- Job: in a pressure gauge, turn the pull of a link into rotation of the pointer's pinion.
- Datum: arbor axis, with 0 degrees toward the pinion and angles anticlockwise.
- Arbor: 3 mm seat, staked over the sector.
- Pinion: 12 teeth, module 0.3, 20 degrees, profile shift +0.3, 23.4 mm away, face 1.9 mm wide. The ratio is 12:1.
- Link: rivet journal 1.95 mm, 10 mm from the arbor, at -171 degrees at rest.
- Motion: 26.8 degrees anticlockwise from rest to the overload stop. Before the link is fitted, the sector's edge must rest on a 4 mm pillar (11 mm out, at -57 degrees) 8 degrees clockwise of rest, still in mesh.
- The link's leverage must be adjustable once assembled.
- Torque up to about 2 N·mm; dry or in glycerine.
- 60,000 pieces yearly.

A 12:1 ratio on a 12-tooth pinion means a 144-tooth circle, of which only 21 teeth are needed. They cover 52.5 degrees: 13.75 on the side used below rest and 38.75 on the other. At the overload stop 12 degrees of teeth remain. A profile shift of -0.3 matches the pinion's and keeps the 23.4 mm centres.

The blank is 0.8 mm brass C260, which lies well inside the pinion's 1.9 mm face. It is stamped, its holes are reamed, and the teeth are hobbed on the finished bore so that they run true to the arbor. A 3.5 mm radius round the 3 mm bore leaves 2 mm of metal for staking.

The tail is a U-shaped loop of 2 mm strap. Pliers open or close it, which changes the 10 mm arm and so the gauge's span.

The part in CadQuery (millimetres):

```python
"""Sector. The looped tail is opened or closed to set the span."""

from math import acos, atan2, cos, degrees, radians, sin, tan
import cadquery as cq

TUBE_R = 32
TUBE_START = 248
TUBE_ARC = 225
TIP_L = 4
SOLDER = 0.1
CAP_REACH = 5
MODULE, PINION_TEETH, SECTOR_TEETH, SHIFT, BACKLASH = 0.3, 12, 144, 0.3, 0.02
PIVOT_D = 2
SHAFT_D = 3
SECTOR_T = 0.8
FAN = (-38.75, 13.75)
ARM = 10
ARBOR_ANGLE = -27
LINK_L = 18
EYE_D = 5


def polar(r, angle):
    return (r * cos(radians(angle)), r * sin(radians(angle)))


CAP = cq.Location((0, 0, 0), (0, 0, 1), TUBE_START - TUBE_ARC) * cq.Location((TUBE_R, -TIP_L - SOLDER, 0))
ARBOR = cq.Vector(*polar(MODULE * (PINION_TEETH + SECTOR_TEETH) / 2, ARBOR_ANGLE))
TIP_PIN = cq.Vector(*(CAP * cq.Location((0, -CAP_REACH, 0))).toTuple()[0])
SPAN = TIP_PIN - ARBOR
ARM_ANGLE = degrees(atan2(SPAN.y, SPAN.x) - acos((ARM**2 + SPAN.Length**2 - LINK_L**2) / (2 * ARM * SPAN.Length)))


def tip_radius(teeth, shift):
    return MODULE * (teeth / 2 + 1 + shift)


def gear(teeth, shift, start, end):
    """The slice of a 20 degree involute wheel between two tooth gaps."""
    involute = lambda a: tan(a) - a
    pitch, tip, pressure, step = MODULE * teeth / 2, tip_radius(teeth, shift), radians(20), 360 / teeth
    base, root = pitch * cos(pressure), tip - 2.25 * MODULE
    foot = max(base, root)
    middle = (foot + tip) / 2
    half = lambda r: step / 4 + degrees((shift * MODULE * tan(pressure) - BACKLASH / 2) / pitch + involute(pressure) - involute(acos(base / r)))
    wheel = cq.Workplane("XY").lineTo(*polar(root, start))
    gap = start
    for i in range(round((end - start) / step)):
        tooth = start + (i + 0.5) * step
        rise, fall = tooth - half(foot), tooth + half(foot)
        wheel = wheel.threePointArc(polar(root, (gap + rise) / 2), polar(root, rise))
        if foot > root:
            wheel = wheel.lineTo(*polar(foot, rise))
        wheel = (
            wheel.threePointArc(polar(middle, tooth - half(middle)), polar(tip, tooth - half(tip)))
            .threePointArc(polar(tip, tooth), polar(tip, tooth + half(tip)))
            .threePointArc(polar(middle, tooth + half(middle)), polar(foot, fall))
        )
        if foot > root:
            wheel = wheel.lineTo(*polar(root, fall))
        gap = fall
    return wheel.threePointArc(polar(root, (gap + end) / 2), polar(root, end)).close()


toothed = True

tail = (
    cq.Workplane("XY")
    .moveTo(ARM / 2 + 1, 0)
    .slot2D(20, ARM, 90)  # the loop
    .moveTo(ARM / 2 + 1, 0)
    .slot2D(16, ARM - 4, 90)
    .extrude(SECTOR_T)
    .cut(cq.Workplane("XY").box(40, 20, SECTOR_T, centered=(True, False, False)))
    .union(cq.Workplane("XY").moveTo(ARM, 0).circle(EYE_D / 2).extrude(SECTOR_T))
    .cut(cq.Workplane("XY").moveTo(ARM, 0).circle(PIVOT_D / 2).extrude(SECTOR_T))
    .rotate((0, 0, 0), (0, 0, 1), ARM_ANGLE - ARBOR_ANGLE - 180)
)

if toothed:
    fan = gear(SECTOR_TEETH, -SHIFT, *FAN).extrude(SECTOR_T)
else:
    fan = (
        cq.Workplane("XY")
        .polyline([(0, 0), *[polar(25, a) for a in FAN]])
        .close()
        .extrude(SECTOR_T)
        .intersect(cq.Workplane("XY").circle(tip_radius(SECTOR_TEETH, -SHIFT)).extrude(SECTOR_T))
    )

hub = (
    cq.Workplane("XY")
    .moveTo(7, 0)
    .slot2D(14 + 7, 7)
    .extrude(SECTOR_T)
    .rotate((0, 0, 0), (0, 0, 1), sum(FAN) / 2)
)

sector = (
    fan.union(hub)
    .union(tail)
    .cut(cq.Workplane("XY").circle(SHAFT_D / 2).extrude(SECTOR_T))
)

result = sector
```
